- Steadies the free end of a feed screw. A ball bearing at the other end takes all the thrust.
- Each machine has two such places, so 600 a year.
- Housing: a 14.00 mm bore with a 0.5 mm lead-in, once in a 10 mm steel plate and once in a 12 mm aluminium plate. Nothing may stand out on the far side.
- Shaft: a plain steel journal of 9.95 mm. The screw's larger thread begins 2.5 mm in front of the housing's face.
- Motion: up to 1,000 rpm, in short bursts both ways.
- Load: the screw's own weight and any bend in it; allow 50 N sideways.
- Kitchen air, some flour, greased at assembly.

Short bursts at 1,000 rpm on a 10 mm journal mean 0.5 m/s, and 50 N over 10 x 10 mm is 0.5 MPa. A greased plain bush copes with that and needs less room than a second ball bearing.

It is turned from phosphor bronze, with seat and bore cut in one chucking so that they share an axis.

The body is 14.05 mm, a 0.05 mm press in its seat. Pressing closes the bore by about as much, so it is turned to 10.05 mm and ends near 10.00, with 0.05 mm of play on the journal.

The body is 10 mm long, which ends flush in the thinner plate. An 18 mm flange, 2 mm thick, stops it at the right depth and leaves 0.5 mm to the screw's thread. Chamfers at the body's end and the bore's mouth guide the press fit and the journal.

The model, in FreeCAD:

```python
"""Screw bush. Steadies the free end of a feed screw; its flange lies on z = 0."""

import FreeCAD as App
import Part
from FreeCAD import Vector

LEAD_IN = 0.5  # chamfer of seats and shaft ends
PRESS = 0.05  # a bronze bush in its bored seat; its own bore closes by as much
JOURNAL = 10
BUSH_D, BUSH_L, BUSH_FLANGE, BUSH_FLANGE_T = 14, 10, 18, 2


def turned(profile):
    """A solid about z from its half section, given as (radius, z)."""
    points = [Vector(r, 0, z) for r, z in profile]
    face = Part.Face(Part.makePolygon(points + points[:1]))
    return face.revolve(Vector(0, 0, 0), Vector(0, 0, 1), 360)


outer = (BUSH_D + PRESS) / 2
bore = (JOURNAL + PRESS) / 2

result = turned([
    (bore, -BUSH_L),
    (outer - LEAD_IN, -BUSH_L),
    (outer, -BUSH_L + LEAD_IN),
    (outer, 0),
    (BUSH_FLANGE / 2, 0),
    (BUSH_FLANGE / 2, BUSH_FLANGE_T),
    (bore + LEAD_IN, BUSH_FLANGE_T),
    (bore, BUSH_FLANGE_T - LEAD_IN),
])
Part.show(result)
```
